Rock is tipped into a jaw crusher over a sloping feed lip, a 40 mm plate 1000 mm wide that is held at both ends. This part supports it in the middle. Sizes start where the front wall's outer face meets the top of the uppermost rib.

- The rib is level and reaches 345 mm forward at the middle.
- The lip's underside rises forward at 40 degrees, from 224 mm up at the wall's face to its end, 114 mm forward and 319 mm up.
- M36 nuts stand 222 mm to either side of the middle, 75 mm up and 110 mm forward. Fitters need to turn a spanner on them.
- Load: lumps of up to 340 kg, 3.3 kN at rest, which fall on the lip from a height that isn't fixed.
- Lip, wall and rib are S355. Outdoors.
- 40 a year.

One upright plate halves the lip's free span to 485 mm and leaves the nuts open on both sides. A support as wide as the lip would shut them in. It is flame cut from 30 mm S355 and welded in as cut.

Its upper edge follows the lip's underside to the very end, because a lump may land on the nose. From there the front edge slopes down and forward, so the blow has a straight path into the rib. The foot is 305 mm long and stops 40 mm short of the rib's edge, which leaves room for the weld round its end.

The drop height is unknown, so I check with a large margin. The lip rests on 148 × 30 = 4440 mm². A blow of a hundred times the lump's weight, 0.33 MN, would press there with 74 MPa. The plate is at most 319 mm high, about 11 times its thickness, so it won't buckle first.

The part in build123d (millimetres):

```python
"""Lip middle gusset, drawn lying flat: x runs forward from the wall's outer face, y up from the rib's top, z through the thickness.

The constants count x from the crusher's shaft axis and heights from its foundation.
"""

import math
from build123d import *

def sin(angle):
    return math.sin(math.radians(angle))


def cos(angle):
    return math.cos(math.radians(angle))


def tan(angle):
    return math.tan(math.radians(angle))


def swung(point, angle, origin=(0, 0)):
    """A point of a side view that is turned by angle and set at origin."""
    return (origin[0] + point[0] * cos(angle) - point[1] * sin(angle), origin[1] + point[0] * sin(angle) + point[1] * cos(angle))


FRONT = 1515
PLATE_T, WEB_T = 40, 30                     # feed lip and ribs; this gusset
FRONT_WALL_X = 1210
RIB_0 = 62
RIB_PITCH = 312
RIBS = 5
RIB_Z = [RIB_0 + k * RIB_PITCH for k in range(RIBS)]
LIP_TOP = (1298, 1700)
LIP_SLOPE = 40
LIP_KNEE_Z = 1440
LIP_NOSE = swung((0, -PLATE_T), LIP_SLOPE, LIP_TOP)


def under_lip(x):
    """Height of the feed lip's underside."""
    return LIP_NOSE[1] - (LIP_NOSE[0] - x) * tan(LIP_SLOPE)


def section(points, plane=Plane.XZ):
    """A closed outline to revolve or extrude."""
    with BuildSketch(plane) as sketch:
        Polygon(*points, align=None)
    return sketch.sketch


def flat(points, thickness):
    """A plate cut to an outline."""
    with BuildPart() as plate:
        extrude(section(points, Plane.XY), thickness)
    return plate.part


foot = RIB_Z[-1] + PLATE_T
corners = [(FRONT_WALL_X, foot), (FRONT, foot), (FRONT, LIP_KNEE_Z), LIP_NOSE, (FRONT_WALL_X, under_lip(FRONT_WALL_X))]

result = flat([(x - FRONT_WALL_X, z - foot) for x, z in corners], WEB_T)
```
